- Two of these hold one gearmotor under a robot's 3 mm acrylic deck, one on each side of the gearbox.
- Datum: midway between the gearbox's two cross holes, which are 3.2 mm wide and lie 8.75 mm above and below it.
- The deck's top face is 14.2 mm above the datum. Its underside rests on the gearbox. Openings can be cut in the deck; the outer one is open to the deck's edge.
- Gearbox width 18.6 mm. Outside it, the wheel starts 6.9 mm away, and a 2.4 mm bolt head must also fit there.
- Above the deck 30 mm is free.
- Load for the pair: 15 N at the wheel shaft with a hand pressing on the robot, 20 mm behind the holes, plus 0.05 N m motor torque.
- 80 a year, for a dry room.

The tab is a flat T, laser cut from the same 3 mm acrylic as the deck, so offcuts serve. Its 17 mm head rests on the deck and its 12 mm stem drops through. The shoulders overhang 2.5 mm each side and carry the motor's weight when the robot is lifted.

Two 3.4 mm holes, 17.5 mm apart, match the gearbox. The bolts clamp it between the two tabs, which also keeps the outer tab in its open notch.

Thickness is limited by the wheel: 3 mm of tab and 2.4 mm of bolt head leave 1.5 mm.

The load turns the tab in its own plane with 15 × 20 + 50 = 350 N mm. Across a hole the section modulus is about 70 mm³. Even if one tab took it all, the stress would be 5 MPa, low for acrylic.

The model, in CadQuery:

```python
"""Motor tab. Hangs on the lower deck by its head. The origin lies between its two holes."""

import cadquery as cq

M3_CLEAR = 3.4
WHEEL_D = 65
AXLE_Z = WHEEL_D / 2
GEARBOX_H = 22.4
MOTOR_BOLT_PITCH = 17.5
SHEET = 3
LOWER_Z = AXLE_Z + GEARBOX_H / 2
LOWER_TOP = LOWER_Z + SHEET
TAB_W = 12
TAB_HEAD_W = 17
TAB_HEAD_H = 8
TAB_FOOT = 5.5

shoulder, foot = LOWER_TOP - AXLE_Z, -MOTOR_BOLT_PITCH / 2 - TAB_FOOT
tab = (
    cq.Workplane("XY")
    .moveTo(0, (shoulder + foot) / 2)
    .rect(TAB_W, shoulder - foot)
    .extrude(SHEET)
    .moveTo(0, shoulder + TAB_HEAD_H / 2)
    .rect(TAB_HEAD_W, TAB_HEAD_H)
    .extrude(SHEET)
    .edges("|Z")
    .edges("<Y or >Y")
    .fillet(2)
    .faces(">Z")
    .workplane(origin=(0, 0, 0))
    .rarray(1, MOTOR_BOLT_PITCH, 1, 2)
    .hole(M3_CLEAR)
)

result = tab
```
